The hip belt of an assist suit has a stiff shell that stops short at the front. This strap joins the shell's right end to the front buckle and sets the girth.

Take the wearer's middle plane as x = 0, with y forward. The shell is 2 mm thick. Its last flat runs from (170, 5) to (124, 96), and at that end it reaches from 90 to 172 mm in height. The buckle takes 50 mm webbing and is centred at a height of 131 mm. At the middle setting its gripping bar stands at x = 32, y = 123, and a lip 7 to 10 mm beyond the bar pinches the strap's tail.

From this setting the strap must let out 95 mm and take in 65 mm, by hand, while worn. The arms' load pulls on it with 61 N, on top of the wearer's own tightening. Sweat, dust, -20 to 40 °C. 500 a year.

Webbing 50 mm wide and 1.5 mm thick suits the buckle, and 61 N is little for it. It is cut to length, folded over a form and sewn, with no tooling to pay for.

The strap lies on the outside of the shell over its last 38 mm, which gives room for the seam. From there it bends twice toward the front and runs straight into the buckle.

It turns round the gripping bar and comes back on itself under the lip, so its own pull locks it and the wearer tightens it by the free end. The tail is 135 mm long. Letting out 95 mm leaves 40 mm, still well past the lip at 10 mm. Taking in 65 mm is possible because about 99 mm of free strap lies between the bar and the shell.

CAD program (CadQuery, mm):

```python
"""Right belt strap."""

import math
import cadquery as cq

Z = cq.Vector(0, 0, 1)
WEB = 1.5
TIGHT = 1.5 * WEB  # webbing's bend round a bar, at its middle
LAP = WEB + 0.1  # from a strap to what is folded back on it
BELT_T = 2
BELT_ROWS = [(170, 5), (124, 96)]  # x, y
BELT_FRONT, BELT_STRAP_Z, BELT_SEWN, BELT_KNEE = 120, 131, 64, 75
TAILS = {"belt": 135}  # the ends that are pulled tight
BELT_BUCKLE = {"strap": 50, "plug": 27, "socket": 58}
BAR_RISE = 3
PINCH = (7.2, 10.2)  # from the bar that grips a strap to the lip that its tail is pinched under
BELT_OUT = BELT_T / 2 + WEB / 2  # middle of what is sewn on the belt


def lapped(before, point, after):
    """The corner of a strap that is folded back on the outside of the corner at point."""
    a, b = ((q - p).normalized().cross(Z) for p, q in ((before, point), (point, after)))
    return point + (a + b) * (LAP / (1 + a.dot(b)))


def belt_strap():
    """From the shell's end through the buckle's ladder, and back along itself."""
    start, stop = (cq.Vector(x, y) for x, y in BELT_ROWS)
    way = (stop - start).normalized()
    out = way.cross(Z) * BELT_OUT
    sewn, end = start + way * BELT_SEWN + out, stop + way * 5 + out

    # The buckle is centred on the wearer, with its socket on the right
    joint = (BELT_BUCKLE["socket"] - BELT_BUCKLE["plug"]) / 2
    knee = cq.Vector(BELT_KNEE, BELT_FRONT)
    bar = cq.Vector(BELT_BUCKLE["socket"] - PINCH[1] - joint, BELT_FRONT)

    # Round the bar and back, to lie on its own face
    steps = [(BAR_RISE, 0), (BAR_RISE, 2 * BAR_RISE), (-2.6, 2 * BAR_RISE), (-7, LAP)]
    eye = [bar + cq.Vector(-along, up) for along, up in steps]
    tail = TAILS["belt"] - (bar - knee).Length - (knee - end).Length
    turn = lapped(sewn, end, knee)
    back = [lapped(end, knee, bar), turn, turn - way * tail]
    return [sewn, end, knee, *eye, *back], [12, 30, *[TIGHT] * 4, 30 + LAP, 12 + LAP]


def edge(points, radii, offset):
    """One side of the strap: its first point, three points for each bend's arc, and its last point."""
    ways = [(b - a).normalized() for a, b in zip(points, points[1:])]
    side = [points[0] + ways[0].cross(Z) * offset]
    for point, way, onward, radius in zip(points[1:], ways, ways[1:], radii):
        angle = way.getAngle(onward)
        back = radius * math.tan(angle / 2)
        centre = point + (onward - way).normalized() * (radius / math.cos(angle / 2))
        begin = point - way * back + way.cross(Z) * offset
        end = point + onward * back + onward.cross(Z) * offset
        middle = centre + (point - centre).normalized() * (begin - centre).Length
        side += [begin, middle, end]
    side.append(points[-1] + ways[-1].cross(Z) * offset)
    return [(p.x, p.y) for p in side]


points, radii = belt_strap()
half = WEB / 2
outer = edge(points, radii, half)
inner = edge(points, radii, -half)[::-1]

outline = cq.Workplane("XY", origin=(0, 0, BELT_STRAP_Z)).moveTo(*inner[-1])
for side in (outer, inner):
    outline = outline.lineTo(*side[0])
    for begin, middle, end in zip(side[1::3], side[2::3], side[3::3]):
        outline = outline.lineTo(*begin).threePointArc(middle, end)
    outline = outline.lineTo(*side[-1])

result = outline.close().extrude(BELT_BUCKLE["strap"] / 2, both=True)
```
